- Joins a worm gearbox to the end of a welding machine's arm, and holds a position switch.
- Datum: the arm's centre line; y across, z up.
- Gearbox side: a face from y −55 to 40 and z ±28 mm. M6 screws with nuts sit in upright open slots, 6.5 mm wide, at y −44 and 27, z ±22. The slots alone don't fix the box's height or squareness.
- Arm side: a flat aluminium block 145 wide, 32 high and 20 thick. Two M6 screws come through it at y ±20, z 0. It has 5.03 mm dowel holes at y ±29, z 9.5.
- Switch: M8 × 1, level, at y 0, z −39, with a nut 13 mm across flats on each side.
- Loads: 45 N m of twist about the centre line, 17 N m about the upright axis, 7 kg hanging.
- Heat and spatter from below. 100 a year.

Two units with different hole patterns have to meet squarely, so this is a milled 6061 plate, 100 × 60 mm and 10 mm thick. Ten millimetres gives the arm's M6 screws up to 1.7 diameters of thread.

The gearbox screws are countersunk from the arm side and lie flush with the face that takes the block. Since the slots leave the box free to slide and tilt, the face is milled 2 mm down and a ledge stays at z −28. The box rests on it and is square before its screws are tightened.

Twist is the main load toward the arm. Two 5 mm dowels, pressed into reamed holes here, take 45 / 0.058 = 780 N each, so the screws needn't rely on friction.

A round-ended tongue, 20 mm wide, runs down to z −49 and carries the switch in an 8.2 mm hole. It is 12 mm thick, at the ledge's level, and meets the plate in 6.5 mm fillets.

CAD program (CadQuery, mm):

```python
"""Mount plate."""

import cadquery as cq

SCREW_D = 6
CLEARANCE = 6.6
SUNK_HEAD = 2.24  # ISO 10642: head over thread
LEAD_IN = 0.5
MOUNT_T, MOUNT_Y, MOUNT_H, MOUNT_BOLT = 10, (-55, 45), 60, 20
MOUNT_LEDGE = 2
DOWEL_D = 5
DOWELS = [(-29, 9.5), (29, 9.5)]
BOX_H = 28
SLOT_Z = 22
MOUNT_SLOTS = (-44, 27)
HOME_Z = -39
HOME_D = 8
TONGUE_W = 20

MOUNT_THREADS = [(sy * MOUNT_BOLT, 0) for sy in (-1, 1)]
MOUNT_SCREWS = [(y, sz * SLOT_Z) for y in MOUNT_SLOTS for sz in (-1, 1)]

width = MOUNT_Y[1] - MOUNT_Y[0]
back = cq.Workplane("YZ", origin=(-MOUNT_LEDGE, 0, 0))

# carries the home switch
tongue = (
    back.center(0, HOME_Z / 2)
    .slot2D(abs(HOME_Z) + TONGUE_W, TONGUE_W, 90)
    .extrude(MOUNT_LEDGE + MOUNT_T)
)

# leaves a ledge that squares the worm box
relief = cq.Workplane("XY", origin=(-MOUNT_LEDGE, MOUNT_Y[0], -BOX_H)).box(
    MOUNT_LEDGE, width, BOX_H + MOUNT_H / 2, centered=False
)

plate = (
    back.center(sum(MOUNT_Y) / 2, 0)
    .rect(width, MOUNT_H)
    .extrude(MOUNT_LEDGE + MOUNT_T)
    .union(tongue)
    .edges("|X")
    .edges(
        cq.selectors.BoxSelector(
            (-MOUNT_LEDGE - 1, -TONGUE_W, -MOUNT_H / 2 - 1),
            (MOUNT_T + 1, TONGUE_W, -MOUNT_H / 2 + 1),
        )
    )
    .fillet(6.5)
    .cut(relief)
)

result = (
    plate.copyWorkplane(cq.Workplane("YZ", origin=(MOUNT_T, 0, 0)))
    .pushPoints(MOUNT_THREADS)
    .hole(SCREW_D)
    .pushPoints(MOUNT_SCREWS)
    .cskHole(CLEARANCE, SUNK_HEAD * SCREW_D, 90)
    .pushPoints(DOWELS)
    .cskHole(DOWEL_D, DOWEL_D + 2 * LEAD_IN, 90)
    .pushPoints([(0, HOME_Z)])
    .hole(HOME_D + 0.2)
)
```
